We land the drone on two skids, each carried by one leg. Your part joins the leg to the middle of its skid.

Datum: the point where the two axes cross, at right angles. The skid is a carbon tube, 16 mm outside and 14 inside, 540 mm long, running through. The leg is a carbon tube, 22 outside and 20 inside; its lower end is 10 mm above the datum, and it stays in the joint for good. The skid's glued-on ends are too wide to pass your part, so a damaged skid is sawn off at one end; the rest must then slide out with a hex key.

The leg leans 14° from upright. Rubber caps hold the skid's axis 12 mm above flat ground, and your part should normally stay clear of it.

In a hard landing the leg pushes down with 247 N along its axis and 62 N across it. The skid's ends push up, so the tube bends where it leaves your part. Grit, mud and wet grass. 400 a year.

One tube is permanent and the other replaceable, so the two bores differ. The leg is bonded into a 22.2 mm bore, 27 mm deep, and stands on its floor, so the landing push does not load the glue. That floor is only 2 mm thick above the skid's bore, the thinnest place in the part.

The skid slides through a 16.1 mm bore, 64 mm long, which spreads the tube's bending. Each end is slit for 14.5 mm and pinched by an M3 screw through a slit lug 10 mm wide. Slits and lugs are on top, away from the ground. The middle stays unslit and stiff under the leg.

The sleeve is 21 mm across, so it clears flat ground by 1.5 mm. In the hard landing each end of the skid pushes up with about 127 N, 216 mm out from the sleeve. With carbon of 100 GPa that would bend the tube by about 3 mm, so the sleeve does touch the ground then, and metal can take that.

Two crossing bores with pinched ends suit milling from 6061-T6. The part is tumbled and anodised.

The part in build123d (millimetres):

```python
"""Skid tee."""

from math import cos, radians, sin, tan
from build123d import *

M3_CLEAR = 3.4
TUBE_BOND = 0.2
CLAMP_PLAY = 0.1
LEAD_IN = 0.5
LEG_TUBE_D = 22
SKID_TUBE_D = 16
TEE_SLEEVE_D, TEE_HALF, TEE_BODY_HALF, TEE_BODY_TOP, TEE_TOP, LEG_FOOT = 21, 32, 14, 12, 37, 10
TEE_EAR_FROM, TEE_EAR_TOP, TEE_PINCH = 21, 18.5, (26.5, 14.5)
SOCKET_D = 27
PINCH_WIDTH, PINCH_BLEND, TEE_SLIT, TEE_SLIT_DEPTH = 10, 4.2, 2.5, 14.5
LOW = (Align.CENTER, Align.CENTER, Align.MIN)
HIGH = (Align.CENTER, Align.CENTER, Align.MAX)
UP = (0, 0, 1)
AHEAD = (1, 0, 0)
ASTERN = (-1, 0, 0)
RIGHT = (0, -1, 0)


def polar(r, angle):
    return r * cos(radians(angle)), r * sin(radians(angle))


def at(point, way=UP):
    """A place whose z points that way."""
    return Location(Plane(origin=point, z_dir=way))


def lead_in(diameter):
    """The chamfer at the mouth of a bore, at each current location."""
    Cone(diameter / 2 - LEAD_IN, diameter / 2 + LEAD_IN, 2 * LEAD_IN, align=HIGH, mode=Mode.SUBTRACT)


def pinch_section(diameter, reach):
    """A round collar with a lug along +x."""
    with BuildSketch() as section:
        Circle(diameter / 2)
        Rectangle(reach, PINCH_WIDTH, align=(Align.MIN, Align.CENTER))
        fillet([v for v in section.vertices() if 0 < v.X < reach - 1], PINCH_BLEND)
    return section.sketch


def pinch_hole():
    """Clearance in the near jaw and M3 in the far one, at each current location."""
    Hole(1.5, PINCH_WIDTH)
    Hole(M3_CLEAR / 2, PINCH_WIDTH / 2)


r, flank = TEE_SLEEVE_D / 2, 20
touch = polar(r, -flank)
widest = (SOCKET_D / 2, touch[1] + (SOCKET_D / 2 - touch[0]) / tan(radians(flank)))
with BuildPart() as tee:
    with BuildSketch(Plane.XY.offset(-r)) as plan:
        Circle(SOCKET_D / 2)
        Rectangle(2 * TEE_BODY_HALF, TEE_SLEEVE_D)
        fillet([v for v in plan.vertices() if abs(v.X) < TEE_BODY_HALF - 1], 6.5)
    extrude(amount=r + TEE_BODY_TOP)
    with BuildSketch(Plane.YZ):
        Circle(r)
        side = [touch, widest, (SOCKET_D / 2 + 1, TEE_BODY_TOP)]
        Polygon(*side, *[(-y, z) for y, z in side[::-1]], align=None)
    extrude(amount=TEE_BODY_HALF, both=True, mode=Mode.INTERSECT)
    extrude(Plane((0, 0, 0), x_dir=UP, z_dir=AHEAD) * pinch_section(TEE_SLEEVE_D, TEE_EAR_TOP), TEE_HALF, both=True)
    with Locations((0, 0, TEE_BODY_TOP)):
        Box(2 * TEE_EAR_FROM, SOCKET_D, 10, align=LOW, mode=Mode.SUBTRACT)
        Cylinder(SOCKET_D / 2, TEE_TOP - TEE_BODY_TOP, align=LOW)
    with Locations((0, 0, TEE_TOP)):
        Hole((LEG_TUBE_D + TUBE_BOND) / 2, TEE_TOP - LEG_FOOT)
        lead_in(LEG_TUBE_D + TUBE_BOND)
    with Locations(at((0, 0, 0), AHEAD)):
        Hole((SKID_TUBE_D + CLAMP_PLAY) / 2)
    with Locations(at((TEE_HALF, 0, 0), AHEAD), at((-TEE_HALF, 0, 0), ASTERN)):
        lead_in(SKID_TUBE_D + CLAMP_PLAY)
    with BuildSketch():
        with Locations((-TEE_HALF, 0), (TEE_HALF, 0)):
            Rectangle(2 * TEE_SLIT_DEPTH, TEE_SLIT)
    extrude(amount=TEE_EAR_TOP, mode=Mode.SUBTRACT)
    with Locations(*[at((way * TEE_PINCH[0], -PINCH_WIDTH / 2, TEE_PINCH[1]), RIGHT) for way in (1, -1)]):
        pinch_hole()

result = tee.part
```
